This frame carries a drone's tilting camera, servo and video transmitter. Datum: the aircraft's plate, under the tilt axis; x forward, y towards the servo, z off the plate. Sizes in mm.
- Plate: M3 screws from +z at x −31.8, y ±16, each in a brass sleeve 5.03 across, 5.9 long, flange 7 × 1.
- Camera drum: 33 across, y −19.6 to 10.4, axis z 17.5, fitted from the front. Lens sweeps 23.6 radius, −45 to 135°.
- Pivot sleeve, −y end: 4.92 across, 4.6 long, flange 7 × 1.
- Servo, from +y: case 23 × 11.5, output 5.2 from its front, ears 32 long, holes 28 apart, seat y 17.6; lead plug 7.9 × 2.9.
- Transmitter: 33 × 34, centre x −58, base z 6, M2 threads on a 20 square, 65 °C.
- Camera cable's rubber sleeve: 4 × 4, at (−30.1, 3.5, 10.7), turned 45°.

Knocks: 50 N. Yearly: 300.

At 300 a year, with pockets from every side, this is a print. PETG softens near 80 °C, above the transmitter's 65. It prints lying on the −y cheek, so bending of cheeks and tray pulls along the layers; the far cheek needs supports.

The fork is 31 wide and leaves the drum 0.4 and 0.6 at its ends. The −y cheek is 4 thick and takes a side knock alone: 50 × 26.1/88 = 15 MPa, reckoned from the screw well's wall. A 6 mm gusset braces it. The other cheek is 13 thick, so the servo's ears sit in a pocket with 6.6 of plastic behind for their screws.

A 3 mm bridge ties the cheeks and clears the lens by 0.9. Its 6 mm holes pass the aircraft's screws; the wells below open to the rear, because the 7 mm flanges cannot pass those holes. Coned bosses lift the transmitter 3 off the tray for air. A forked post grips the cable's sleeve, and a 9 × 4.2 eye passes the servo's plug.

The part in CadQuery (millimetres):

```python
"""Frame."""

import math

import cadquery as cq

WIDTH = 48
NOSE_R = 16.5
AXIS_Z = 17.5
HEIGHT = AXIS_Z + NOSE_R
RIGHT_CHEEK = 4
LEFT_CHEEK = 13
FORK_RIGHT = RIGHT_CHEEK - WIDTH / 2
FORK_LEFT = WIDTH / 2 - LEFT_CHEEK
FRAME_REAR = -37.5
WINDOW_REAR = -19.5
FLOOR_FRONT = -18
TRAY_REAR = -73
WALL = 3  # tray, floor and bridge
TUNNEL_R = 2  # inside corners under the bridge
GUSSET = 6  # braces the thin right cheek on the floor
CHANNEL = (9, 0.6)  # in the tray; the servo's plug slides through it under the transmitter
LEAD_IN = 0.4  # chamfer at mouths
PRINT_PLAY = 0.2  # a side, round a bought part in a printed pocket
MOUNT_X = -31.8
MOUNT_PITCH = 32
MOUNT_ACCESS = 6  # passes the head of an M3 cap screw, or a 5.5 standoff
MOUNT_WELL = 7.4  # leads each screw from the bridge down to its sleeve, and is open to the rear only
MOUNT_WALL = 2  # between a well and the tunnel
MOUNT_PAD_Z = 5  # the well's floor
MOUNT_BORE = 5  # reamed
WELL_FRONT = MOUNT_X + MOUNT_WELL / 2 + MOUNT_WALL
TUNNEL_W = MOUNT_PITCH - MOUNT_WELL - 2 * MOUNT_WALL  # between the wells
MOUNTS = [(MOUNT_X, side * MOUNT_PITCH / 2) for side in (-1, 1)]
SERVO_L = 23
SERVO_W = 11.5
SERVO_AXIS = 5.2  # output from the front end
SERVO_MID = SERVO_AXIS - SERVO_L / 2
SERVO_OUT = 11.6  # stands out of the left cheek
SERVO_BASE = -18
SERVO_SEAT_Y = WIDTH / 2 + SERVO_OUT + SERVO_BASE
EAR_SPAN = 32
EAR_PITCH = 28
EAR_PILOT = 1.7  # for 2.2 thread-forming screws
EAR_XS = (SERVO_MID - EAR_PITCH / 2, SERVO_MID + EAR_PITCH / 2)
GROOVE_Z = 6.4  # the servo lead's groove in the left cheek; it leaves a wall's thickness under the servo
GROOVE_W = 4.2
GROOVE_DEPTH = 1.6
GROOVE_FRONT = 6
EYE_L = 9  # through the cheek at the groove's end; it passes the servo's plug
EYE_REAR = FLOOR_FRONT - EYE_L
TIE_X = -10  # a tie binds the lead to a web in the groove's floor
CABLE_TIE_BUNDLE = 3.3  # lead and web
CABLE_TIE_W = 2.5
CABLE_TIE_T = 1
CABLE_SLEEVE_D = 4
CABLE_SLEEVE_L = 4
GRIP_D = 3.6  # squeezes the sleeve's wall by a fifth
CLIP = (3.6, 8)  # a forked post on the frame's floor: along the cable and across it
CLIP_MOUTH = 3
CLIP_PRONG = 3.3  # above the cable's centre
CLIP_TURN = 45  # degrees to the left: the loop then curls across the tunnel, and the plug has room to come out
CLIP_BEND = 7  # radius of the cable's fixed bend from the plug to the post
CLIP_RUN = 1.5  # straight, between plug and bend
RIGHT_GAP = 0.4  # set by the pivot sleeve's flange
M2_CLEAR = 2.4
M2_SINK = 4.6
PIVOT_BORE = 5  # reamed
PIVOT_FLOAT = 0.2  # along the axis, at the flange and again at the screw's head
SLEEVE_CHAMFER = 0.3
FLANGE_D = 7
FLANGE_T = 1
FLANGE_SEAT = FLANGE_T - RIGHT_GAP + PIVOT_FLOAT
VTX_L = 33
VTX_X = -58
VTX_BOSS = 3  # air gap over the tray; the 6.5 grip of a USB Type-C plug clears the tray by 0.5
VTX_FOOT = 9.6  # of each coned boss
VTX_Z = WALL + VTX_BOSS
VTX_HOLES = 20  # M2 on the 20 x 20 stack pattern
VTX_SUNK = 1  # its screws' heads under the tray's face
BOARD_T = 1
MAIN_BOARD_Z = 2.4
VIDEO = (11, 2.6, 4)  # camera cable's socket: width, height, depth
VIDEO_PLUG = 3.7  # stands out of its socket
VIDEO_AT = cq.Location((VTX_X + VTX_L / 2 - 0.2, 0, VTX_Z + MAIN_BOARD_Z + BOARD_T), (0, 0, 90))
BEND_AT = VIDEO_AT * cq.Location((CLIP_BEND, -VIDEO_PLUG - CLIP_RUN, VIDEO[1] / 2), (0, 0, -90))
CLIP_AT = BEND_AT * cq.Location((0, 0, 0), (0, 0, CLIP_TURN)) * cq.Location((CABLE_SLEEVE_L / 2, -CLIP_BEND, 0))


def across(y):
    """A workplane at y, with x forward and its second axis up; it extrudes to the right."""
    return cq.Workplane("XZ", origin=(0, y, 0))


frame = (
    across(WIDTH / 2)
    .moveTo(TRAY_REAR, 0)
    .lineTo(FLOOR_FRONT, 0)
    .lineTo(FLOOR_FRONT, AXIS_Z - NOSE_R)
    .lineTo(0, AXIS_Z - NOSE_R)
    .threePointArc((NOSE_R, AXIS_Z), (0, HEIGHT))
    .lineTo(FRAME_REAR, HEIGHT)
    .lineTo(FRAME_REAR, WALL)
    .lineTo(TRAY_REAR, WALL)
    .close()
    .extrude(WIDTH)
)

# The fork for the drum, and the window behind it
frame = frame.cut(
    across(FORK_LEFT)
    .polyline(
        [
            (FLOOR_FRONT, -1),
            (NOSE_R + 1, -1),
            (NOSE_R + 1, HEIGHT + 1),
            (WINDOW_REAR, HEIGHT + 1),
            (WINDOW_REAR, WALL),
            (FLOOR_FRONT, WALL),
        ]
    )
    .close()
    .extrude(FORK_LEFT - FORK_RIGHT)
)

# Cable tunnel under the bridge: as wide as the fork in front, and open to the rear between the screws' wells
for right, left, rear in ((FORK_RIGHT, FORK_LEFT, WELL_FRONT), (-TUNNEL_W / 2, TUNNEL_W / 2, FRAME_REAR)):
    frame = frame.cut(
        cq.Workplane("YZ", origin=(rear, (left + right) / 2, HEIGHT / 2))
        .rect(left - right, HEIGHT - 2 * WALL)
        .extrude(WINDOW_REAR - rear)
        .edges("|X")
        .fillet(TUNNEL_R)
    )

# The bridge's lower front edge is round, where the camera's cable may brush it
frame = frame.cut(
    across(FORK_LEFT)
    .moveTo(WINDOW_REAR - TUNNEL_R / 2, HEIGHT - WALL)
    .rect(TUNNEL_R, 2 * TUNNEL_R)
    .extrude(FORK_LEFT - FORK_RIGHT)
    .cut(
        across(FORK_LEFT)
        .moveTo(WINDOW_REAR - TUNNEL_R, HEIGHT - WALL + TUNNEL_R)
        .circle(TUNNEL_R)
        .extrude(FORK_LEFT - FORK_RIGHT)
    )
)

# Gusset from the right cheek to the floor, in front of the well
frame = frame.union(
    cq.Workplane("YZ", origin=(WELL_FRONT, FORK_RIGHT, WALL))
    .polyline([(0, 0), (GUSSET, 0), (0, GUSSET)])
    .close()
    .extrude(FLOOR_FRONT - WELL_FRONT)
)

# Channel for the servo's lead
frame = frame.cut(
    cq.Workplane("YZ", origin=(TRAY_REAR, 0, WALL - CHANNEL[1] / 2))
    .rect(*CHANNEL)
    .extrude(FRAME_REAR - TRAY_REAR)
)

# The camera cable's sleeve is pressed down into a forked post
post_foot = WALL - CLIP_AT.toTuple()[0][2]
mouth_top = (CABLE_SLEEVE_D + LEAD_IN) / 2
mouth_low = mouth_top - CLIP_PRONG / 2 / math.tan(math.radians(60))
grip = (
    cq.Workplane("YZ")
    .circle(GRIP_D / 2)
    .extrude(CLIP[0], both=True)
    .moveTo(0, CLIP_PRONG / 2)
    .rect(CLIP_MOUTH, CLIP_PRONG)
    .extrude(CLIP[0], both=True)
    .polyline(
        [
            (-mouth_low, CLIP_PRONG / 2),
            (mouth_low, CLIP_PRONG / 2),
            (mouth_top, CLIP_PRONG),
            (-mouth_top, CLIP_PRONG),
        ]
    )
    .close()
    .extrude(CLIP[0], both=True)
)
post = (
    cq.Workplane("XY", origin=(0, 0, post_foot))
    .slot2D(CLIP[1], CLIP[0], 90)
    .extrude(CLIP_PRONG - post_foot)
    .cut(grip)
)
frame = frame.union(cq.Workplane(obj=post.val().moved(CLIP_AT)))

# Servo: a pocket for the ears, a window for the gear cover, and two pilot holes
frame = frame.cut(
    across(WIDTH / 2)
    .moveTo(SERVO_MID, AXIS_Z)
    .rect(EAR_SPAN + 2 * PRINT_PLAY, SERVO_W + 2 * PRINT_PLAY)
    .extrude(WIDTH / 2 - SERVO_SEAT_Y)
)
frame = frame.cut(
    across(SERVO_SEAT_Y)
    .moveTo(SERVO_MID, AXIS_Z)
    .rect(SERVO_L + 2 * PRINT_PLAY, SERVO_W + 2 * PRINT_PLAY)
    .pushPoints([(x, AXIS_Z) for x in EAR_XS])
    .circle(EAR_PILOT / 2)
    .extrude(SERVO_SEAT_Y - FORK_LEFT)
)

# The servo lead lies in a groove under the servo and goes through an eye into the tunnel
for length, depth in ((GROOVE_FRONT - EYE_REAR, GROOVE_DEPTH), (EYE_L, (WIDTH - TUNNEL_W) / 2)):
    frame = frame.cut(
        across(WIDTH / 2)
        .moveTo(EYE_REAR + length / 2, GROOVE_Z)
        .rect(length, GROOVE_W)
        .extrude(depth)
        .edges("|Y")
        .fillet(1)
    )
outer = frame.faces(">Y").val()
frame = frame.newObject([edge for wire in outer.innerWires() for edge in wire.Edges()]).chamfer(LEAD_IN)

# A curved slot leads the lead's tie round a web in the groove's floor
frame = frame.cut(
    cq.Workplane("YZ", origin=(TIE_X, WIDTH / 2 - GROOVE_DEPTH, GROOVE_Z))
    .circle(CABLE_TIE_BUNDLE / 2 + CABLE_TIE_T + 1)
    .circle(CABLE_TIE_BUNDLE / 2)
    .extrude((CABLE_TIE_W + 1) / 2, both=True)
)

# Bore for the pivot sleeve, and the seat of its flange
frame = (
    frame.copyWorkplane(cq.Workplane("ZX", origin=(0, FORK_RIGHT, AXIS_Z)))
    .cboreHole(PIVOT_BORE, FLANGE_D + 4 * PRINT_PLAY, FLANGE_SEAT, RIGHT_CHEEK)
    .copyWorkplane(cq.Workplane("ZX", origin=(0, FORK_RIGHT - FLANGE_SEAT, AXIS_Z)))
    .cskHole(PIVOT_BORE, PIVOT_BORE + 2 * SLEEVE_CHAMFER, 90, 1)
)

# Aircraft screws: access through the bridge
frame = (
    frame.copyWorkplane(cq.Workplane("XY", origin=(0, 0, HEIGHT)))
    .pushPoints(MOUNTS)
    .hole(MOUNT_ACCESS, WALL)
)

# Their wells, and the bores for their sleeves
frame = frame.cut(
    cq.Workplane("XY", origin=(0, 0, MOUNT_PAD_Z))
    .pushPoints([(FRAME_REAR, y) for _, y in MOUNTS])
    .slot2D(2 * (MOUNT_X - FRAME_REAR) + MOUNT_WELL, MOUNT_WELL)
    .extrude(HEIGHT - WALL - MOUNT_PAD_Z)
)
frame = (
    frame.copyWorkplane(cq.Workplane("XY", origin=(0, 0, MOUNT_PAD_Z)))
    .pushPoints(MOUNTS)
    .cskHole(MOUNT_BORE, MOUNT_BORE + 2 * SLEEVE_CHAMFER, 90, MOUNT_PAD_Z)
)

# Four coned bosses hold the hot transmitter off the tray; its screws are sunk from below
boss = cq.Solid.makeCone(VTX_FOOT / 2, M2_SINK / 2, VTX_BOSS)
frame = frame.union(
    cq.Workplane("XY", origin=(VTX_X, 0, WALL))
    .rarray(VTX_HOLES, VTX_HOLES, 2, 2)
    .eachpoint(lambda loc: boss.moved(loc), True)
)
frame = frame.cut(
    cq.Workplane("XY", origin=(VTX_X, 0, 0))
    .rarray(VTX_HOLES, VTX_HOLES, 2, 2)
    .circle(M2_SINK / 2)
    .extrude(VTX_SUNK)
)
frame = (
    frame.copyWorkplane(cq.Workplane("YX", origin=(VTX_X, 0, VTX_SUNK)))
    .rarray(VTX_HOLES, VTX_HOLES, 2, 2)
    .cskHole(M2_CLEAR, M2_SINK, 90, VTX_Z)
)

result = frame
```
